- Joins a tricycle saddle's two sprung rails to its post.
- Datum: the post's centre on the plate's underside, y forward.
- Post: 14 mm steel rod from below, leaning 20 degrees.
- Rails: 5.5 mm spring wire, lying on top. Four runs go fore and aft at x = ±6 and ±18.5. At y = −27 they bend outward to loops at x = ±59, y = −80.
- A 4 mm clamping plate lies above the wires.
- Load: up to 300 N down on each loop, which tries to twist the wires where they are held.
- The rails must come off for repair.
- Outdoors; 20,000 a year.

Friction alone won't hold round wires against that twist, so the plate must hold them by their shape. I make it 54 mm long, from y = 20 back to y = −34, so that it reaches under the bends. Trapped there between two plates, the wires can't roll. The 46 mm width covers the outer runs.

The plate is 6 mm S355, blanked flat and welded to the post. That thickness also holds the threads: four M6 holes, tapped right through after welding, take the clamp's screws without nuts. They sit at x = ±12.25, midway between the two wires of each rail, and at y = 10 and −24, so the rear pair pulls down close to the bends.

CAD program (OpenSCAD, mm):

```openscad
// Seat plate.

$fn = 96;

eps = 0.01;

M6 = 6;
RAIL_X = 18.5;
RAIL_INNER_X = 6;
CLAMP_W = 46;
CLAMP_L = 54;
CLAMP_T = 4;
SEAT_PLATE_T = 6;
// plate and clamp reach back over the rails' knees, so that the wires can't twist between them
CLAMP_Y = -7;
CLAMP_PITCH = 34;
SIDES = [1, -1];
// between the two wires of each rail
CLAMP_HOLES = [for (row = SIDES, s = SIDES) [s * (RAIL_X + RAIL_INNER_X) / 2, CLAMP_Y + row * CLAMP_PITCH / 2]];

module seat_plate() {
    difference() {
        translate([0, CLAMP_Y, 0])
            linear_extrude(SEAT_PLATE_T)
                offset(r = CLAMP_T)
                    square([CLAMP_W - 2 * CLAMP_T, CLAMP_L - 2 * CLAMP_T], center = true);
        for (p = CLAMP_HOLES)
            translate([p[0], p[1], -eps])
                cylinder(d = M6, h = SEAT_PLATE_T + 2 * eps);
    }
}

seat_plate();
```
